Weights low on the outside of an underwater vehicle keep it upright. One design must fit all four places.

1. Mass 200 g, within 5 percent.
2. It seats on a flat 8 mm plastic plate and is held by one M4 x 25 socket screw (head 7 mm across, 4 mm high) into a 5 mm locknut behind the plate. The head must not stand out.
3. Room, measured from the screw's axis: 25 mm forward, 22 mm down and 20 mm out from the plate. At the two front places the rubber pads of the vehicle's stand leave only 18.5 mm down. At the two rear places a 5 mm cable passes through the plate above the weight; its underside is 18.5 mm above the axis.
4. It works in fresh and sea water, is handled by students, and scrapes along pool walls.
5. 2,000 a year.

Two hundred grams has to fit in a space 18.5 mm up and 25 mm forward of the screw, so the material must be dense and must not rust. In 316 stainless, 200 g is about 25 cm3. A block of 48 x 36 x 16 mm gives that after rounding, and keeps 0.5 mm from the cable and from the stand's pads, and 1 mm from the front limit.

Investment casting gives the rounded block and its recess in one step; milling would cut them from solid steel. The outer edge has a 6 mm radius and the corners 7.5 mm, so that it slides off walls and hands. The back edge is rounded by 1.5 mm, which keeps a sharp edge away from the cable.

A hexagonal recess, 10 mm across flats and 6 mm deep, sinks the 4 mm screw head by 2 mm. That leaves 10 mm of metal under the head. With the plate and nut this makes 23 mm, so the 25 mm screw passes right through the nut. The hole is 4.8 mm, to allow for the casting and its coating.

The model, in build123d:

```python
"""Ballast. 200 g."""

from build123d import *

BALLAST = (48, 36, 16)
BALLAST_RECESS = 6
BALLAST_HEX = 10
BALLAST_BACK_R = 1.5
CLEAR = {2: 2.4, 2.5: 2.9, 3: 3.4, 4: 4.5, 5: 5.5, 6: 6.6}
DOWN = (Align.CENTER, Align.CENTER, Align.MAX)


def drill(d, depth):
    Cylinder(d / 2, depth, align=DOWN, mode=Mode.SUBTRACT)


with BuildPart() as part:
    with BuildSketch():
        RectangleRounded(*BALLAST[:2], 7.5)
    extrude(amount=BALLAST[2])
    fillet(part.edges().group_by(Axis.Z)[-1], 6)
    fillet(part.edges().group_by(Axis.Z)[0], BALLAST_BACK_R)
    with BuildSketch(Plane.XY.offset(BALLAST[2])):
        RegularPolygon(BALLAST_HEX / 2, 6, major_radius=False, rotation=30)
    extrude(amount=-BALLAST_RECESS, mode=Mode.SUBTRACT)
    fillet([e for e in part.edges(Select.LAST) if e.center().Z < BALLAST[2] - 1], 0.6)
    with Locations((0, 0, BALLAST[2])):
        drill(CLEAR[4] + 0.3, BALLAST[2])

result = part.part
```
